- Keeps water out of a switch opening while passing on a thumb's press; also returns the button.
- Datum: top face of a 3 mm plastic lid, at the centre of its 8 mm opening.
- Switch: its plunger tops out at z -4.5 and clicks at 1.6 N, after a very short stroke.
- Button: a 3 mm stem ends at z 5.0 when released and moves down 2 mm.
- A screwed ring clamps the part on the lid. Its recess is 14.8 mm across and 1.2 mm deep, around an 8.6 mm hole.
- Water at 2.5 m depth (0.25 bar) must never work the switch.
- Heights vary by a few tenths between products.
- Chlorinated water.
- Yearly quantity: 30,000.

The button moves 2 mm but the switch only a fraction of that, so something between them has to give. Silicone can be seal, spring and cushion in one pressed piece.

A flat rim, 13.6 mm outside and 1.5 mm thick, is squeezed to 1.2 mm by the ring. That is a fifth, and the recess is wide enough for the rubber to spread. From the rim a sloping membrane, about 0.75 mm thick, rises to a central post and bends as the post moves.

The post ends at z 5.2, so the button preloads it by 0.2 mm. Below, it runs down to z -4.3 and tapers to 1.6 mm at the tip. At rest the tip just meets the plunger. After the click it compresses, which also takes up differences in height.

Water presses on roughly a 6 mm circle: 0.0245 N/mm² x 28 mm² is 0.7 N, less than half of what the switch needs.

The part in build123d (millimetres):

```python
"""Switch boot. Seals the switch and springs the button. Its soft tip takes up the tolerances and gives after the click; water at 2.5 m presses it with only 0.7 N"""

from build123d import *

def turned(profile):
    """A profile (r, z) revolved about z."""
    return Solid.revolve(Face(Wire.make_polygon([(r, 0, z) for r, z in profile])), 360, Axis.Z)


with BuildPart() as boot:
    add(turned([(0, -4.3), (0.8, -4.3), (1.8, 0), (1.9, 1.4), (3.9, 0.3), (4.2, 0), (6.8, 0), (6.8, 1.5), (4.2, 1.5), (3.9, 1.1), (1.9, 2.3), (1.7, 5.2), (0, 5.2)]))

result = boot.part
```
